Needed: the arm by which a forklift's steering links turn a rear knuckle. Origin is the kingpin's axis at the knuckle's mid-height; x forward, y outward, z up.

The knuckle is a steel block, 100 high, with a flat flank at x −38 from y 0 to 85. The links' pin is upright, 20 in diameter, at x −74.5, y 43. One link lies above the arm and one below; their inner faces are 20.5 apart, and their eyes have a radius of 20.

The worst load comes when a wheel jams just short of full lock: 52 kN on the pin, of which 26 pull away from the flank and 45 push outward along it. It reverses with every turn of the wheel, though mostly at a fraction of this. Mud and road salt. The right knuckle is the left one turned upside down. 300 a year.

The links leave 20.5, so the arm is S355 plate 20 thick, laser cut, bored for the pin and welded to the flank. Since it sits at mid-height and is symmetrical about it, one shape serves both sides.

At the flank it is 75 long, and it tapers towards the eye. The pin lies 36.5 out from the weld. There the jammed load bends the arm by about 1,500 Nm: over 20 × 75² / 6 = 18,750 mm³ that is 80 MPa, and the pull adds 26,500 / 1,500 = 18.

Both count on the full 20 of thickness, so the weld has to give it. A square edge takes only fillets: two with a throat of 6 make 12, and raise the 98 MPa to 163, reversing, in a steering part. So this edge has a 40° bevel, 9 deep, from each face, and is welded right through. Once one side is filled, the root is ground out from the other before that is filled too. The bevels reach 7.5 back from the flank. The beads must stay within 9 of it, as the links pass over the arm about 10 from it at full lock.

In the plate itself, the eye is the tighter place. Its edge lies 22 from the pin's middle, which leaves 12 of steel outside the bore. Counting two such sides, 52,000 / (2 × 12 × 20) gives about 108 MPa. That is a third of the yield strength, which leaves room for reversals and rust. Rounded outer corners follow the links' eyes.

CAD program (OpenSCAD, mm):

```openscad
// Steering arm.

$fn = 96;

KNUCKLE_R = 38;
KNUCKLE_FACE = 85;
ARM_R = 86;
ARM_ANGLE = 30;
ARM_T = 20;
LINK_PIN = 20;
BEVEL = [7.5, 9];  // back along each face, and deep: 40 degrees, for a weld right through
ARM_TIP = [-ARM_R * cos(ARM_ANGLE), ARM_R * sin(ARM_ANGLE)];
eps = 0.1;

function unit(v) = v / norm(v);

// The arc that rounds corner b, between a and c, on a counterclockwise outline.
function rounded(a, b, c, radius) =
    let (
        u = unit(a - b),
        v = unit(c - b),
        half = acos(u * v) / 2,
        centre = b + unit(u + v) * radius / sin(half),
        start = b + u * radius / tan(half) - centre,
        from = atan2(start[1], start[0]),
        sweep = 180 - 2 * half,
        steps = ceil($fn * sweep / 360)
    )
    [for (i = [0 : steps])
        centre + radius * [cos(from + sweep * i / steps), sin(from + sweep * i / steps)]];

module outline() {
    x = ARM_TIP[0];
    y = ARM_TIP[1];
    foot = [-KNUCKLE_R, 0];
    head = [-KNUCKLE_R, KNUCKLE_FACE - 10];
    upper = [x - 22, y + 22];
    lower = [x - 22, y - 22];
    polygon(concat(
        [foot, head],
        rounded(head, upper, lower, 20),
        rounded(upper, lower, foot, 22)
    ));
}

// The bevel's slope runs on past the flank and the face by eps of its length.
module bevel() {
    back = BEVEL[0];
    deep = BEVEL[1];
    flank = -KNUCKLE_R + eps * back;
    face = ARM_T / 2 + eps * deep;
    rotate([90, 0, 0])
        linear_extrude(2 * KNUCKLE_FACE, center = true)
            polygon([
                [flank, ARM_T / 2 - (1 + eps) * deep],
                [flank, face],
                [-KNUCKLE_R - (1 + eps) * back, face]
            ]);
}

difference() {
    linear_extrude(ARM_T, center = true) outline();
    translate(ARM_TIP)
        cylinder(d = LINK_PIN, h = ARM_T + 2 * eps, center = true);
    // the edge at the flank is bevelled from both faces
    bevel();
    mirror([0, 0, 1]) bevel();
}
```
